A stiff plate spreads the pull of a back-support frame over a padded vest, 300 a year. All positions start from its pivot: a 12 mm bush with a 24 mm flange on the wearer's side, which leaves 3.4 mm for the plate; a 36 mm swivel on the outer face, whose 8 mm peg, 13.5 mm above the pivot and 3 mm deep, must be stopped after 20° of side bend each way; a 25 mm webbing band across the face 80 mm below; and two 25 mm webbing loops about 157 mm above, 64 mm to each side. The frame pulls the pivot away from the back with up to 153 N, the back curves away by 20° from 42 mm below the pivot, and the vest must come off for washing.

The band and loops hold the plate at its ends while the pivot pulls between them. The bending moment is 153 × 80 × 157 / 237 = 8.1 N m. I mould a ribbed plate in PA6-GF30; a flat one would need about 4.5 mm for the same stress at the pivot, with a third more material there and a third of the stiffness. At 300 a year the mould has to be justified by stiffness and low weight.

The skin is 2 mm, with 1.5 mm ribs and a rim on the hidden side, 10 mm deep in all. At the pivot the section gives about 33 MPa. Two ribs pass 17 mm either side of it, clear of the bush's flange, and the floor there is 3 mm thick.

The plate is 78 mm wide at the waist, where shallow notches keep the band in place, and spreads to 172 mm at the top for the loops. An arc slot stops the swivel's peg. Toward the top the ribs run out to a 4 mm edge, thin enough for webbing to turn round. Walls and ribs are drafted for a straight pull.

The model, in build123d:

```python
"""Back plate. Moulded, with a rim and ribs on its hidden side. A band round its waist and the two webbing loops at its top hold it to the vest.
The origin is on the pivot's axis, in the plate's outer face; x points up the spine, y out of the back, z to the wearer's right."""

import math
from build123d import *

RIGHT, LEFT = 1, -1
SIDES = (RIGHT, LEFT)
BEND_SWING = 20
STIFFENER_T = 3
BUSH_D = 12
FLANGE_D = 24
SWIVEL_PEG_R, SWIVEL_PEG_D = 13.5, 8
BACK_PLATE_T, BACK_CREST, BACK_FALL, BACK_RADIUS = 10, -42, 20, 120
PLATE_TAIL = 67
PLATE_TOP = 165
PLATE_SKIN, PLATE_RIB, PLATE_TAPER, PLATE_EDGE, DRAFT = 2, 1.5, 105, 4, 0.5
PLATE_WAIST = 39
BAND_AT = 40
LIFTER_BAR = 5
CREST_FLAT = 9
LIFTER_Y = 64
WEB_W = 25


def sin(angle):
    return math.sin(math.radians(angle))


def cos(angle):
    return math.cos(math.radians(angle))


def tan(angle):
    return math.tan(math.radians(angle))


def rounding(before, corner, after):
    """The arc that rounds a corner (x, y, radius): its start, the heading there, and the angle that it turns left."""
    coming, going = Vector(*corner[:2]) - Vector(*before[:2]), Vector(*after[:2]) - Vector(*corner[:2])
    heading = math.degrees(math.atan2(coming.Y, coming.X))
    turn = math.degrees(math.atan2(coming.cross(going).Z, coming.dot(going)))
    return Vector(*corner[:2]) - coming.normalized() * corner[2] * tan(abs(turn) / 2), heading, turn


def advance(leg, run, aside=0):
    """The point and the heading after so much of a leg (start, heading, length, turn), and so far to its right."""
    start, heading, length, turn = leg
    swept = turn * run / length if turn else 0
    chord = 2 * math.degrees(length / turn) * sin(swept / 2) if turn else run
    return start + Vector(*polar(chord, heading + swept / 2)) + Vector(*polar(aside, heading + swept - 90)), heading + swept


def course(corners, closed=False):
    """The straights and arcs of a line through corners (x, y) or (x, y, radius), each as (start, heading, length, turn)."""
    corners = [(*c, 0)[:3] for c in corners]
    ring = [corners[-1], *corners, corners[0]]
    arcs = []
    for k, corner in enumerate(corners):
        start, heading, turn = rounding(ring[k], corner, ring[k + 2])
        arcs.append((start, heading, corner[2] * math.radians(abs(turn)), turn if corner[2] else 0))
    legs = []
    for arc, following in zip(arcs, arcs[1:] + arcs[:1] * closed):
        if arc[3] and legs and legs[-1][3] and math.isclose(legs[-1][2] / legs[-1][3], arc[2] / arc[3]):
            legs[-1] = (*legs[-1][:2], legs[-1][2] + arc[2], legs[-1][3] + arc[3])
        elif arc[3]:
            legs.append(arc)
        end = advance(arc, arc[2])[0]
        if (following[0] - end).length > 1e-6:
            legs.append((end, following[1], (following[0] - end).length, 0))
    return legs


def edge_of(leg, aside=0):
    start, middle, end = (advance(leg, leg[2] * part, aside)[0] for part in (0, 0.5, 1))
    return Edge.make_three_point_arc(start, middle, end) if leg[3] else Edge.make_line(start, end)


def outline(corners):
    """The face inside a closed line through corners, facing up."""
    face = Face(Wire([edge_of(leg) for leg in course(corners, closed=True)]))
    return face if face.normal_at().Z > 0 else -face


def beside(corners, aside):
    """The corners of a line that runs so far to the right of another."""
    legs = course(corners)
    first, last = advance(legs[0], 0, aside)[0], advance(legs[-1], legs[-1][2], aside)[0]
    moved = []
    for before, corner, after in zip(corners, corners[1:], corners[2:]):
        _, heading, turn = rounding(before, corner, after)
        x, y = polar(aside / cos(turn / 2), heading + turn / 2 - 90)
        moved.append((corner[0] + x, corner[1] + y, corner[2] + aside * math.copysign(1, turn)))
    return [(first.X, first.Y), *moved, (last.X, last.Y)]


def both_edges(half):
    """A pattern that is symmetric across its line, from the corners of one edge."""
    return [(x, -y, *rest) for x, y, *rest in half] + half[::-1]


def inset(corners, distance):
    """The corners of a closed line that runs anticlockwise, moved so far inward."""
    return beside([corners[-1][:2], *corners, corners[0][:2]], -distance)[1:-1]


def arc_slot(radius, middle, swing, pin, width):
    """A slot about the origin in which a pin swings so far each way from the middle."""
    swing -= math.degrees((width - pin) / 2 / radius)
    with BuildSketch(mode=Mode.PRIVATE) as slot:
        SlotArc(Edge.make_three_point_arc(*(polar(radius, middle + k * swing) for k in (-1, 0, 1))), width)
    return slot.face()


def back_line(tail, top, depth):
    """The line of a layer so far under the back plate's face."""
    return beside([(BACK_CREST - tail * cos(BACK_FALL), -tail * sin(BACK_FALL)), (BACK_CREST, 0, BACK_RADIUS), (top, 0)], depth)


PLATE_FOOT, BAND_X = (BACK_CREST - run * cos(BACK_FALL) for run in (PLATE_TAIL, BAND_AT))
WAIST_FROM, WAIST_TO = BAND_X - WEB_W / 2 - 1, BAND_X + WEB_W / 2 + 4
BACK_PLATE_PLAN = both_edges([(PLATE_FOOT, 44, 5), (WAIST_FROM, 44, 3), (WAIST_FROM, PLATE_WAIST, 1), (WAIST_TO, PLATE_WAIST, 1), (WAIST_TO, 44, 3),
                              (15, 43, 120), (95, 54, 120), (135, 86, 25), (PLATE_TOP, 86, 8)])
PLATE_RIBS = [((PLATE_FOOT, way * 17), (127, way * 17)) for way in (-1, 1)] + [((PLATE_FOOT, way * 28), (PLATE_TOP, way * 45)) for way in (-1, 1)]
PLATE_RIBS += [((x, -90), (x, 90)) for x in (-21, 21, 56, 127)]
PLATE_REACH = 40  # from its face to below its tail


def under_back_line(line):
    """All that lies under a line along the back."""
    with BuildPart(mode=Mode.PRIVATE) as region:
        extrude(outline([*line, (line[-1][0], -2 * PLATE_REACH), (line[0][0], -2 * PLATE_REACH)]), 150, both=True)
    return region.part


def under_plate(depth):
    return under_back_line(back_line(2 * PLATE_TAIL, PLATE_TOP + 30, depth))


def under_ribs():
    """The ribs end on a few flats, on which the mould parts, and run out toward the top of the plate."""
    tail, (x, y, _), _ = back_line(2 * PLATE_TAIL, PLATE_TOP, BACK_PLATE_T)
    crest = [(x - CREST_FLAT * cos(BACK_FALL), y - CREST_FLAT * sin(BACK_FALL)), (x + CREST_FLAT, y)]
    return under_back_line([tail, *crest, (PLATE_TAPER, -BACK_PLATE_T), (PLATE_TOP - 10, -PLATE_EDGE), (PLATE_TOP + 30, -PLATE_EDGE)])


def drafted(corners):
    """A prism under a plan of the back plate that widens toward the wearer."""
    foot = Plane.XZ.offset(PLATE_REACH) * outline(inset(corners, -PLATE_REACH * tan(2 * DRAFT)))
    return Solid.extrude_taper(foot, (0, PLATE_REACH, 0), 2 * DRAFT)


def back_plate_blank():
    with BuildPart() as blank:
        add(drafted(BACK_PLATE_PLAN))
        add(under_plate(0), mode=Mode.INTERSECT)
        add(under_ribs(), mode=Mode.SUBTRACT)
    return blank.part


def back_plate_openings():
    """The pivot, the slot that stops the side bend, and the slots for webbing and air."""
    with BuildSketch(Plane.XZ, mode=Mode.PRIVATE) as sketch:
        Circle(BUSH_D / 2 + 0.15)
        add(arc_slot(SWIVEL_PEG_R, 0, BEND_SWING, SWIVEL_PEG_D, SWIVEL_PEG_D + 0.6))
        with Locations((28, 0), (44, 0), (136, 26), (153, 26), (136, -26), (153, -26)):
            SlotOverall(WEB_W + 3, 5, rotation=90)
        with Locations(*[(PLATE_TOP - LIFTER_BAR - 2.5, side * LIFTER_Y) for side in SIDES]):
            RectangleRounded(5, WEB_W + 3, 1.5)
        with Locations((90, 0)):
            SlotOverall(50, 9)
    return sketch.sketch.faces()


with BuildPart() as hollow:
    add(drafted(inset(BACK_PLATE_PLAN, PLATE_SKIN)))
    add(under_plate(PLATE_SKIN), mode=Mode.INTERSECT)
    with BuildSketch(Plane.XZ):
        for start, end in PLATE_RIBS:
            SlotCenterPoint((Vector(start) + Vector(end)) / 2, end, PLATE_RIB)
    extrude(amount=PLATE_REACH, taper=DRAFT, mode=Mode.SUBTRACT)
    floors = hollow.faces().filter_by(lambda face: face.normal_at().Y > 0.5)
    walls = (hollow.faces() - floors).edges()
    fillet([edge for edge in floors.edges() if edge in walls], PLATE_SKIN / 4)
    with BuildSketch(Plane.XZ):
        Circle(FLANGE_D / 2 + 2)
    extrude(amount=STIFFENER_T, mode=Mode.SUBTRACT)
with BuildPart() as plate:
    add(back_plate_blank())
    add(hollow.part, mode=Mode.SUBTRACT)
    extrude(back_plate_openings(), STIFFENER_T, dir=(0, -1, 0), mode=Mode.SUBTRACT)

result = plate.part
```
